Three hollow carbon fingers carry glass on a robot's hand, and this part holds them down in an open tray-shaped bracket. Datum is the wrist axis. The bracket is a cross bar from -115 to +30 mm along the fingers and ±380 mm across, with a 70 mm wide prong for each finger, reaching to +140 mm, at 0 and ±345 mm. Each finger is 50 mm wide, flush with the bracket's top, made solid by a bonded plug over its whole length in the bracket, and has four M5 screws through it at 62 and 122 mm, ±15 mm. The bracket's walls have M4 threads at -110 mm (±115 and ±345 mm across) and at +25 mm (±172.5 mm across). A loaded finger tips with about 21 N m. The other hand's glass passes 29 mm from the bracket's top. Eighty are needed yearly, in cleanroom air.

Separate clips would hold the fingers but leave the tray open, with its tubes exposed. One plate with the bracket's own outline does both jobs, and ties the three prongs together.

It is 4.76 mm thick 6061-T6. Twelve M5 screws pass through plate and fingers, and the plate spreads their pressure over each carbon tube. In the lower hand, a finger's 21 N m, tipping over the prong's end at 140 mm, pulls the rear pair of screws with about 130 N each, a light load. The upper hand is turned over, so there the finger bears on the plate's end and loads the front pair about as lightly.

Six M4 screws fix the plate to the bracket's walls between and behind the fingers, so the tray stays closed along its length.

Thickness and a 5 mm M5 cap head make 9.8 mm, which leaves 19 mm to the passing glass. The part is flat, so I cut it by laser and anodise it black. Corners have a 9 mm radius.

The part in FreeCAD (millimetres):

```python
"""Finger clamp."""

import FreeCAD as App
import Part
from FreeCAD import Vector

SIDES = (-1, 1)


def grid(xs, ys):
    return [(x, y) for x in xs for y in ys]


def both(*values):
    return [side * v for v in values for side in SIDES]


def row(count, pitch, middle=0):
    return [middle + (k - (count - 1) / 2) * pitch for k in range(count)]


CLEARANCE = {3: 3.4, 4: 4.5, 5: 5.5, 6: 6.6, 8: 9, 10: 11, 12: 13.5, 16: 17.5}
FINGER_PITCH = 345
FINGER_YS, FINGER_SCREWS = row(3, FINGER_PITCH), grid((62, 122), both(15))
HAND_BACK = -115
HAND_FRONT = 30
HAND_PRONG = 140
HAND_HALF = 380
HAND_WALL = 10
HAND_RADIUS = 10
CLAMP_THICK = 4.76
CLAMP_SCREWS = [*grid([HAND_BACK + HAND_WALL / 2], row(4, 230)), *grid([HAND_FRONT - HAND_WALL / 2], both(FINGER_PITCH / 2))]


def holes(d, depth, points):
    return [Part.makeCylinder(d / 2, depth, Vector(x, y, 0)) for x, y in points]


def rectangle(xs, ys, thick):
    return Part.makeBox(xs[1] - xs[0], ys[1] - ys[0], thick, Vector(xs[0], ys[0], 0))


HAND_FINGER_SCREWS = [(x, y + v) for y in FINGER_YS for x, v in FINGER_SCREWS]


def hand_plate(thick):
    """A cross bar with a prong for each finger."""
    bar = rectangle((HAND_BACK, HAND_FRONT), both(HAND_HALF + 0.1), thick)
    prongs = [
        rectangle((0, HAND_PRONG), row(2, 2 * (HAND_HALF - FINGER_PITCH + 0.1), y), thick)
        for y in FINGER_YS
    ]
    plan = bar.multiFuse(prongs).removeSplitter()
    corners = [e for e in plan.Edges if abs(e.CenterOfMass.z - thick / 2) < 0.001]
    return plan.makeFillet(HAND_RADIUS - 1, corners)


part = hand_plate(CLAMP_THICK)
part = part.cut(
    holes(CLEARANCE[5], CLAMP_THICK, HAND_FINGER_SCREWS)
    + holes(CLEARANCE[4], CLAMP_THICK, CLAMP_SCREWS)
)

result = part
Part.show(result)
```
